- Job: close the window in a robot's upright rear wall and carry its emergency stop.
- Datum: window centre; u to the robot's right, v up.
- Window 268 x 26 mm; M4 threads at u -144, 0, 144 and v ±20.5. Sponge seal between, squeezed to 1 mm.
- Button at u 72, v 0: M16 neck with an anti-turn key towards +u, for the IEC 60947-5-1 cut-out D16. Its 50 mm collar seals on the front; its nut, 21.9 mm over corners, sits behind.
- A bumper starts 41 mm below the centre; the wall bends 44 mm above it.
- The button may be struck or kicked with 250 N.
- Outdoors. 25 yearly.

The cover has to stay flat on its seal and take a kick on the button. I use 1.5 mm 304 stainless, laser-cut, so the keyed hole comes out with the outline.

The plate is 300 x 53 mm. It reaches 6 mm past the screws and clears bumper and bend. Six 4.5 mm holes take the M4 screws.

The button's hole is 16.3 mm with a notch 1.8 mm wide, reaching 9.8 mm from the centre. Without the notch the whole button could turn when someone twists it free.

For the kick the screws help little: the nearest stand 72 mm along to either side of the button. The plate gives until the sponge is flat, 1 mm at most. Over the 144 mm between screws that bends it to about 6 x 193,000 x 1.5 x 1 / 144² = 84 MPa, or 121 MPa beside the hole, where 36.7 of its 53 mm are left. Then the wall behind backs it, as the 50 mm collar reaches 12 mm past the window's edge above and below. Across the window's 26 mm I count the collar's 50 mm of width less 18 mm for hole and notch: 250 x 26 / 4 x 6 / (32 x 1.5²) = 135 MPa, against a yield of about 205.

The part in CadQuery (millimetres):

```python
"""Stop cover. The rear end cover, which carries the emergency stop."""

import cadquery as cq

CLEAR = {3: 3.4, 4: 4.5, 5: 5.5, 6: 6.6, 8: 9, 10: 11}
COVER_T = 1.5
COVER_H, COVER_ROW = 53, 20.5

END_COVER = dict(
    size=(300, COVER_H),
    r=3,
    m=4,
    screws=[(u, v) for u in (-144, 0, 144) for v in (-COVER_ROW, COVER_ROW)],
)
STOP_AT = (72, 0)
STOP_HOLE, STOP_NOTCH_W, STOP_NOTCH_TO = 16.3, 1.8, 9.8  # IEC 60947-5-1 cut-out D16; the notch holds the button while it is twisted free


def cover_plate(cover, t):
    return (
        cq.Workplane("XY")
        .rect(*cover["size"])
        .extrude(t)
        .edges("|Z")
        .fillet(cover["r"])
        .faces(">Z")
        .workplane(origin=(0, 0, 0))
        .pushPoints(cover["screws"])
        .hole(CLEAR[cover["m"]])
    )


def make_end_cover():
    return cover_plate(END_COVER, COVER_T)


stop = (
    cq.Workplane("XY")
    .center(*STOP_AT)
    .circle(STOP_HOLE / 2)
    .extrude(COVER_T)
    .moveTo(STOP_NOTCH_TO / 2, 0)
    .rect(STOP_NOTCH_TO, STOP_NOTCH_W)
    .extrude(COVER_T)
)

result = make_end_cover().cut(stop)
```
